A dispensing machine stands on four levelling feet and is rolled into place on four castors. This part joins one foot and one castor to each leg.

- Datum: the leg's axis, at its lower end. The leg is a square steel tube, 40 mm outside and 28 mm inside, standing upright on the part.
- The levelling foot has an M16 spindle on the leg's axis. It must be able to rise into the tube, and a nut locks it from below.
- The castor's axis is 110 mm inboard of the leg. It has an M12 stem 15 mm long and a swivel head 52 mm across.
- When the machine rolls over an uneven floor, the castor pushes up with as much as 155 kg.
- Dry workshop floor.
- 240 a year.

The castor sets the thickness. Its 155 kg acts 90 mm from the tube's face: 1520 N × 90 mm = 137 N m. Across a plate 60 mm wide and 12 mm thick (W = 1440 mm³) that gives 95 MPa, about 40% of S235's yield.

The same 12 mm holds both threads directly, with six turns of M16 and nearly seven of M12, so no nuts have to be welded on.

The plate is 60 x 170 mm. It stands 10 mm out round three sides of the tube, which leaves a ledge for the weld, and it covers the castor's 52 mm head. The corners are rounded to 8 mm. It is laser-cut from S235, which welds readily to the leg, tapped in a jig and coated with the frame.

The model, in FreeCAD:

```python
"""Foot plate. The origin lies on the leg's axis, on the plate's underside, 12 mm below the leg's end; the castor is toward +y."""

import FreeCAD as App
import Part
from FreeCAD import Vector

FOOT_PLATE_T = 12
CASTOR_IN = 110
Z = Vector(0, 0, 1)
ORIGIN = (0, 0, 0)


def holes(shape, d, depth, way, points):
    for p in points:
        shape = shape.cut(Part.makeCylinder(d / 2, depth, Vector(*p), way))
    return shape


def plate(xs, ys, z, t, radius=0):
    box = Part.makeBox(xs[1] - xs[0], ys[1] - ys[0], t, Vector(xs[0], ys[0], z))
    if radius:
        upright = [e for e in box.Edges if e.BoundBox.ZLength > t / 2]
        box = box.makeFillet(radius, upright)
    return box


def centred(size, middle=0):
    return middle - size / 2, middle + size / 2


part = plate(centred(60), (-30, CASTOR_IN + 30), 0, FOOT_PLATE_T, 8)
part = holes(part, 16, FOOT_PLATE_T, Z, [ORIGIN])
part = holes(part, 12, FOOT_PLATE_T, Z, [(0, CASTOR_IN, 0)])

result = part
Part.show(result)
```
